This piece carries a small robot arm on its table. Heights count from the table, angles about the arm's upright axis.

- Table: four M8 at 45° and every 90°, two 6 mm dowels at 0° and 180°, all on a 140 mm circle.
- Gear output, facing down at 52 mm: 70 mm outside, sixteen M3 on a 62 mm circle, a 3 mm dowel at 90° standing out 3.5 mm. A 38 mm boss hangs 7.5 mm below that face.
- Gear screw heads circle at 56.5 mm height, on 84 mm.
- The turning column ends at 25 mm height, 106.6 mm across; keep 1 mm off. A rubber ring of 97.2 mm bore, 3 mm deep, is bonded on just under that gap.
- A 90 mm connector plate comes from below, its top at 14 mm, with three M3 on 81 mm.
- Four 4 mm cover pins at radius 74 mm: 70°, 120°, 250°, 300°. Cover's inside: 188 mm.

Tilting moment 204 N m, at the shoulder drive's peak; torque about the upright axis 107 N m. 1,500 a year.

Everything here is round about one axis, so I cast it in A356 by gravity die and turn it all over, then drill.

A 164 x 10 mm plate takes the table's bolts and the cover's pins. From it a tube rises to the gear, 82 mm outside and 70 mm inside. At 204 N m its section modulus of 25,400 mm³ gives 8 MPa, and the 107 N m of torque adds 2 MPa of shear, so strength is ample. It ends at 55 mm, 1.5 mm under the circling screw heads.

A 7 mm web lies on the gear's output. A recess 70.03 mm wide and 3 mm deep centres it. The dowel gets a radial slot, 3.1 x 3.8 mm, so it sets the angle and doesn't fight the recess. The web's 40 mm hole clears the boss.

The step at 24 mm height keeps the 1 mm gap to the column. Its 97.16 mm rim takes the rubber ring. Below, a 91 mm recess receives the connector plate, with M3 threads 7 mm deep.

The part in build123d (millimetres):

```python
"""Base."""

import math
from types import SimpleNamespace
from build123d import *

SHOULDER_Z = 242  # J2 above the table
SEAM_GAP = 1  # between two links that turn on each other
SEAM_RINGS = {"base": 100, "shoulder": 114, "elbow": 100, "forearm roll": 83, "wrist bend": 83, "tool roll": 76}  # bores in the links for the lip rings that close these gaps
RING_SEAT = 3
RING_BAND = 1.4
FOOT_Z = 25 - SHOULDER_Z  # lower end of the column, inside the collar
SEAT = 7  # the gear sits on the bearing shield here
BEARING_WIDTH = 7
SPRING_HEIGHT = 1.6
BRAKE_LENGTH, BRAKE_PLATE = 12, 2
PILLAR_LENGTH = 23
READ_CHIP, READ_GAP = 0.9, 0.4  # height of the encoders' chips, and the gap between the output's chip and its ring, which is set with a feeler
SEAL_RELIEF = 0.2  # a lip's land is so much under the seal's size, as seal makers ask where a bearing is pressed on over it
TUBE_BEARING_WIDTH = 4
SET_SCREW_LAND = 4
DOWEL_SLOT = (3.8, 3.1)  # length and width of the radial slot for the gear's dowel, which leaves the centring to the pilot
FIT = 0.03  # play of a pilot, across
GLUE = 0.04
PRESS = 0.02  # interference, across


def motor(**sizes):
    m = SimpleNamespace(**sizes)
    m.stack_end = m.stack_top - m.stack
    m.floor = m.stack_end - m.winding - 1
    m.back = m.floor - BEARING_WIDTH - 1
    m.board_z = m.back - BRAKE_PLATE - PILLAR_LENGTH
    m.ring_z = m.board_z + READ_CHIP + READ_GAP
    m.hub_face = m.back - BRAKE_LENGTH - 0.6
    m.shaft_end = m.hub_face - SET_SCREW_LAND
    m.tube_bearing_z = m.shaft_end - 0.3 - TUBE_BEARING_WIDTH
    m.seal_z = m.bearing_top + SPRING_HEIGHT + 1
    m.nose = m.shaft - 1
    m.bore = m.tube + 1
    m.land, m.nose_land = m.shaft - SEAL_RELIEF, m.nose - SEAL_RELIEF
    return m


LARGE_FRAME = dict(name="large", stack=18, stack_top=-4, winding=5, shaft=25, tube=20, tube_bearing=27, bearing=37, bearing_top=9, seal=32, nose_seal=32, hub=42, cap_boss=38, brake=70, brake_plate=76, disc=50,
                   pillar_circle=68, pillar=3, pillar_flats=5.5, rings=(34, 37, 44), pole=1.5, board=76, board_hole=18, bundle=6.9, lead_hole=7, lead_notch=26, brake_lead_radius=31,
                   wire_pads=32.5, pegs=((19.25, 6.75), (31.75, 6.75), (-33.5, 5), (-18.5, 5)))
LARGE = motor(**LARGE_FRAME, power="large", stator=70, rim=2, gap=51, rotor_bore=40, case=77, register=78, lead_radius=30, amps=8.2)
GEAR_20 = SimpleNamespace(size=20, motor=LARGE, od=90, circle=84, count=12, screw=3, length=35, ring=21.5, race=72, spline=70, top=29,
                          out_circle=62, out_count=16, pitch=50.8, teeth=8, cap=54, roller=3.2)
J1_SEAT = Plane((0, 0, 88 - SHOULDER_Z), (0, 1, 0), (0, 0, -1))
BASE_DIAMETER, BASE_PLATE = 164, 10
BASE_CIRCLE = 140  # four M8 and two 6 mm dowels into the table, which has a hole for the M23 plug
BASE_OUTPUT = SHOULDER_Z + J1_SEAT.origin.Z - SEAT - GEAR_20.top
BASE_STEP, BASE_WEB = SHOULDER_Z + FOOT_Z - SEAM_GAP, 7
SOCKET_Z = 14
SOCKET_PLATE = 90
SOCKET_CIRCLE = 81
COLLAR_TURN = 5
COLLAR_PINS, COLLAR_PIN_RADIUS = (-65, 65), 74


def polar(radius, angle):
    return radius * math.cos(math.radians(angle)), radius * math.sin(math.radians(angle))


def bolt_circle(diameter, count, first=None):
    return [polar(diameter / 2, (180 / count if first is None else first) + 360 * k / count) for k in range(count)]


def chamfered(corners):
    """Corners (radius, z) of a turned section; a third number breaks that corner."""
    points = []
    for before, here, after in zip(corners[-1:] + corners[:-1], corners, corners[1:] + corners[:1]):
        for other in (before, after) if len(here) > 2 else ():
            share = here[2] / math.dist(here[:2], other[:2])
            points.append((here[0] + (other[0] - here[0]) * share, here[1] + (other[1] - here[1]) * share))
        points += [here] * (len(here) == 2)
    return points


def section(corners):
    """The half section of a round piece, to be revolved about z."""
    return Face(Wire.make_polygon([(r, 0, z) for r, z in chamfered(corners)]))


def output_circle(gear):
    return bolt_circle(gear.out_circle, gear.out_count)


def dowel_spot(circle):
    """Between two screws of a bolt circle."""
    return 0, circle / 2


def dowel_slot(circle, plane=Plane.XY):
    with BuildSketch() as slot:
        with Locations(dowel_spot(circle)):
            SlotOverall(*DOWEL_SLOT, rotation=90)
    return plane * slot.face()


def dowel_room(circle, plane, z0, z1):
    return Solid.extrude(dowel_slot(circle, plane.offset(z0)), plane.z_dir * (z1 - z0))


def clearance(screw):
    return {2.5: 2.9, 3: 3.4, 4: 4.5, 5: 5.5, 6: 6.6, 8: 9}[screw]


BASE_SPIGOT = SEAM_RINGS["base"] - 2 * RING_BAND - GLUE  # the seam ring of J1 stands on it, and reaches up into the column
BASE_CORNERS = [(LARGE.cap_boss / 2 + 1, BASE_OUTPUT, 0.3), (LARGE.cap_boss / 2 + 1, BASE_OUTPUT - BASE_WEB, 0.5), (35, BASE_OUTPUT - BASE_WEB), (35, SOCKET_Z, 0.5),
                (SOCKET_PLATE / 2 + 0.5, SOCKET_Z), (SOCKET_PLATE / 2 + 0.5, 0, 0.5), (BASE_DIAMETER / 2, 0, 0.5), (BASE_DIAMETER / 2, BASE_PLATE, 1), (53, BASE_PLATE, 2),
                (53, BASE_STEP - RING_SEAT, 0.5), (BASE_SPIGOT / 2, BASE_STEP - RING_SEAT), (BASE_SPIGOT / 2, BASE_STEP, 0.5),
                (41, BASE_STEP, 2), (41, BASE_OUTPUT + 3, 0.5), ((GEAR_20.spline + FIT) / 2, BASE_OUTPUT + 3, 0.4), ((GEAR_20.spline + FIT) / 2, BASE_OUTPUT)]
BASE_PINS = [polar(COLLAR_PIN_RADIUS, COLLAR_TURN + half + a) for half in (0, 180) for a in COLLAR_PINS]
SOCKET_TAP = 7

with BuildPart() as base:
    revolve(section(BASE_CORNERS), Axis.Z)
    with Locations(*bolt_circle(BASE_CIRCLE, 4)):
        Hole(clearance(8) / 2)
    with Locations(*bolt_circle(BASE_CIRCLE, 2, 0)):
        Hole(3)
    with Locations(*BASE_PINS):
        Hole(2 - PRESS / 2)
    with Locations(*output_circle(GEAR_20)):
        Hole(clearance(3) / 2)
    add(dowel_room(GEAR_20.out_circle, Plane.XY, BASE_STEP, BASE_OUTPUT + 1), mode=Mode.SUBTRACT)
    with Locations(*((x, y, SOCKET_Z) for x, y in bolt_circle(SOCKET_CIRCLE, 3))):
        Hole(1.5, SOCKET_TAP)

result = base.part
```
